We need 300 shells a year for a bench press. The shell covers 220 V wiring, must not feed a flame and carries no pressing force. Tooling money is short.

Datum: middle of the base plate; z from the bench, rear at -y.
- Base plate: 427 x 335, z 21 to 41. Side pads 431 apart at y ±70, with M5 threads at z 31.
- Top: rests on a support at z 322, clamped by a Ø102 flange. Three M5 screws on Ø84 round (83, -20), the first toward +y; a Ø48 neck passes through.
- Motor: reaches z 282 at (-7, -20).
- Rear, (x, height above z 21): service window 240 x 164 at (38, 122), six M4 inserts at 130 x 184 pitch. At x -154: fuse Ø12 at 214, C14 inlet at 172, G3/4 valve at 113, M20 drain at 55.
- Front, readable from above: screen body 111 x 65 with screws 124 x 60, two Ø16 keys, two Ø22 switches.

The shell is large, lightly loaded and made 300 times a year, so I mould it by rotation in PA6 V0. The tool is a simple hollow one, and the grade resists flame.

The process wants one even wall, here 4 mm, with no bosses. It also wants draft, 1 degree on the sides and 18 on the raised top, and generous radii: 16 mm at the corners and 30 below the sloping front. The floor is left open, and all openings are routed afterwards.

Outside it measures 442 x 350 at the foot. That leaves about 1.3 mm to each side pad, which the screws pull shut. Moulded shells scatter, so the M5 screws at deck and sides get 8 mm holes. The deck's top lies at z 326, with a 64 mm hole round the neck.

The control face leans back 25 degrees, so that the screen can be read from above.

The model, in FreeCAD:

```python
"""Housing."""

import FreeCAD as App
import Part
from FreeCAD import Vector
from math import cos, radians, sin, tan

WIDTH, WALL, DRAFT, CORNER_R = 442, 4, 1, 16
DEPTH = 350
FOOT_H, SHOULDER_Z, LOW_DECK_Z, DECK_Z = 21, 275, 296, 326
SHOULDER_R, DECK_R, ROOT_R = 8, 8, 6
HUMP_W, HUMP_D, HUMP_Y, HUMP_DRAFT, HUMP_R = 386, 262, -20, 18, 28
STEP_X, STEP_LEAN, STEP_ROOT_R, STEP_TOP_R = -62, 28, 22, 14
FASCIA_Z, FASCIA_LEAN, FASCIA_R = 230, 25, 30  # sloping control face at the front
SIDE_SCREW_Y, SIDE_SCREW_Z, FLOAT_HOLE = 70, 31, 8  # the shell hangs by its deck, and wide holes for M5 take up its scatter
PANEL_AT = (38, 122)
PANEL_PITCH, WINDOW = (130, 184), (240, 164, 8)
FUSE_AT, INLET_AT, VALVE_AT, DRAIN_AT = [(-154, height) for height in (214, 172, 113, 55)]
INLET_CUT, INLET_PITCH = (28, 20, 3), 40  # IEC 60320 C14
SCREEN_AT, SCREEN_CUT, SCREEN_PITCH = (115, 0), (112, 66, 3), (124, 60)
KEYS_AT, MAINS_AT, STOP_AT, KEY_D, SWITCH_D = [(20, 17), (20, -17)], (-25, 0), (-80, 0), 16, 22
PRESS_AT = (83, -20)
FLANGE_PCD = 84
DECK_HOLE = 64
CLEAR = {3: 3.4, 4: 4.5, 5: 5.5, 6: 6.6, 8: 9, 10: 11, 12: 13.5}
REAR = App.Placement(Vector(0, -DEPTH / 2, FOOT_H), App.Rotation(0, 0, 90 - DRAFT))
FASCIA = App.Placement(Vector(0, 151, FASCIA_Z), App.Rotation(180, 0, 90 - FASCIA_LEAN))
SIDE_X = WIDTH / 2 - (SIDE_SCREW_Z - FOOT_H) * tan(radians(DRAFT))


def grid(pitch, at=(0, 0), count=(2, 2)):
    return [(at[0] + pitch[0] * (i - (count[0] - 1) / 2), at[1] + pitch[1] * (j - (count[1] - 1) / 2))
            for i in range(count[0]) for j in range(count[1])]


def ring_of(pcd, count, start, at=(0, 0)):
    return [(at[0] + pcd / 2 * cos(a), at[1] + pcd / 2 * sin(a)) for a in (radians(start + 360 * k / count) for k in range(count))]


INSERTS, INLET_SCREWS = grid(PANEL_PITCH, PANEL_AT, (3, 2)), grid((INLET_PITCH, 0), INLET_AT, (2, 1))
SCREEN_SCREWS = grid(SCREEN_PITCH, SCREEN_AT)
DECK_SCREWS = ring_of(FLANGE_PCD, 3, 90, PRESS_AT)
SIDE_SCREWS = [(side, y) for side in (-1, 1) for y in (-SIDE_SCREW_Y, SIDE_SCREW_Y)]


def upright_edges(shape):
    return [edge for edge in shape.Edges if edge.BoundBox.ZLength > 1]


def nearest_edge(shape, point):
    return min(shape.Edges, key=lambda edge: edge.CenterOfMass.distanceToPoint(point))


def prism(points, length):
    """A profile in XZ, extruded along Y and centred on it."""
    corners = [Vector(x, -length / 2, z) for x, z in points]
    return Part.Face(Part.makePolygon(corners + corners[:1])).extrude(Vector(0, length, 0))


def tapered_bar(width, length, height, draft):
    """A bar along Y that narrows in X towards its top."""
    top = width / 2 - height * tan(radians(draft))
    return prism([(-width / 2, 0), (width / 2, 0), (top, height), (-top, height)], length)


def rounded_block(width, height, radius, at):
    """A block with rounded corners, half above and half below the XY plane."""
    block = Part.makeBox(width, height, 2 * (WALL + 1), Vector(at[0] - width / 2, at[1] - height / 2, -WALL - 1))
    return block.makeFillet(radius, upright_edges(block))


def on_deck_rim(edge):
    # the edges across the deck, at the step, stay out
    center = edge.CenterOfMass
    across = abs(center.y - HUMP_Y) < 1 and abs(center.x) < HUMP_W / 4
    return edge.BoundBox.ZMin > SHOULDER_Z + 1 and not across


def hump_blank():
    """The drafted hump before its deck is cut, with conical corners."""
    height = DECK_Z - SHOULDER_Z + DECK_R
    x, y = HUMP_W / 2 - HUMP_R, HUMP_D / 2 - HUMP_R
    up = Vector(0, 0, 1)
    along = tapered_bar(HUMP_W, 2 * y, height, HUMP_DRAFT)
    across = tapered_bar(HUMP_D, 2 * x, height, HUMP_DRAFT).rotated(Vector(0, 0, 0), up, 90)
    corner = Part.makeCone(HUMP_R, HUMP_R - height * tan(radians(HUMP_DRAFT)), height, Vector(0, 0, 0), up, 90)
    corners = [
        corner.rotated(Vector(0, 0, 0), up, turn).translated(Vector(cx, cy, 0))
        for turn, cx, cy in ((0, x, y), (90, -x, y), (180, -x, -y), (270, x, -y))
    ]
    return along.multiFuse([across] + corners).removeSplitter().translated(Vector(0, HUMP_Y, SHOULDER_Z))


def housing_form():
    """The outer body: a drafted box with a sloping face, and a stepped hump on it."""
    crest = STEP_X + (DECK_Z - LOW_DECK_Z) * tan(radians(STEP_LEAN))
    deck = prism(
        [(-WIDTH, 0), (WIDTH, 0), (WIDTH, DECK_Z), (crest, DECK_Z), (STEP_X, LOW_DECK_Z), (-WIDTH, LOW_DECK_Z)],
        2 * DEPTH,
    )
    deck = deck.makeFillet(STEP_ROOT_R, [nearest_edge(deck, Vector(STEP_X, 0, LOW_DECK_Z))])
    deck = deck.makeFillet(STEP_TOP_R, [nearest_edge(deck, Vector(crest, 0, DECK_Z))])

    hump = hump_blank().common(deck).removeSplitter()
    hump = hump.makeFillet(DECK_R, [edge for edge in hump.Edges if on_deck_rim(edge)])
    hump_foot = App.BoundBox(
        -HUMP_W / 2 - 1, HUMP_Y - HUMP_D / 2 - 1, SHOULDER_Z - 1,
        HUMP_W / 2 + 1, HUMP_Y + HUMP_D / 2 + 1, SHOULDER_Z + 1,
    )

    height = SHOULDER_Z - FOOT_H
    sides = tapered_bar(WIDTH, 2 * DEPTH, height, DRAFT)
    ends = tapered_bar(DEPTH, 2 * WIDTH, height, DRAFT).rotated(Vector(0, 0, 0), Vector(0, 0, 1), 90)
    front = Part.makeBox(2 * WIDTH, 2 * DEPTH, DEPTH, Vector(-WIDTH, -DEPTH, 0))
    front.Placement = FASCIA
    body = sides.common(ends).translated(Vector(0, 0, FOOT_H)).cut(front).removeSplitter()

    fold = [edge for edge in body.Edges
            if edge.BoundBox.ZMin > FOOT_H + 1 and edge.BoundBox.ZMax < SHOULDER_Z - 1]
    body = body.makeFillet(FASCIA_R, fold)
    body = body.makeFillet(CORNER_R, upright_edges(body))
    body = body.makeFillet(SHOULDER_R, [edge for edge in body.Edges if edge.BoundBox.ZMin > SHOULDER_Z - 1])
    body = body.fuse(hump).removeSplitter()
    return body.makeFillet(ROOT_R, [edge for edge in body.Edges if hump_foot.isInside(edge.CenterOfMass)])


def housing_shell():
    form = housing_form().Solids[0]
    bottom = min(form.Faces, key=lambda face: face.CenterOfMass.z)
    return form.makeThickness([bottom], -WALL, 1e-4, True, False, 0, 0)


OPENINGS = {
    "rear": (REAR, [(PANEL_AT, WINDOW), (INLET_AT, INLET_CUT)],
             [(INSERTS, 5), (INLET_SCREWS, CLEAR[3]), ([FUSE_AT], 12.5), ([VALVE_AT], 27), ([DRAIN_AT], 20.5)]),
    "fascia": (FASCIA, [(SCREEN_AT, SCREEN_CUT)], [(SCREEN_SCREWS, CLEAR[3]), (KEYS_AT, KEY_D + 0.5), ([MAINS_AT, STOP_AT], SWITCH_D + 0.5)]),
    "deck": (App.Placement(Vector(0, 0, DECK_Z), App.Rotation()), [], [(DECK_SCREWS, FLOAT_HOLE), ([PRESS_AT], DECK_HOLE)]),
}

part = housing_shell()
for plane, windows, holes in OPENINGS.values():
    tools = [rounded_block(*size, at) for at, size in windows]
    for places, d in holes:
        tools += [Part.makeCylinder(d / 2, 2 * (WALL + 1), Vector(x, y, -WALL - 1)) for x, y in places]
    for tool in tools:
        tool.Placement = plane
        part = part.cut(tool)
for side, y in SIDE_SCREWS:
    part = part.cut(
        Part.makeCylinder(FLOAT_HOLE / 2, WALL + 2, Vector(side * (SIDE_X + 1), y, SIDE_SCREW_Z), Vector(-side, 0, 0))
    )

result = part.removeSplitter()
Part.show(result)
```
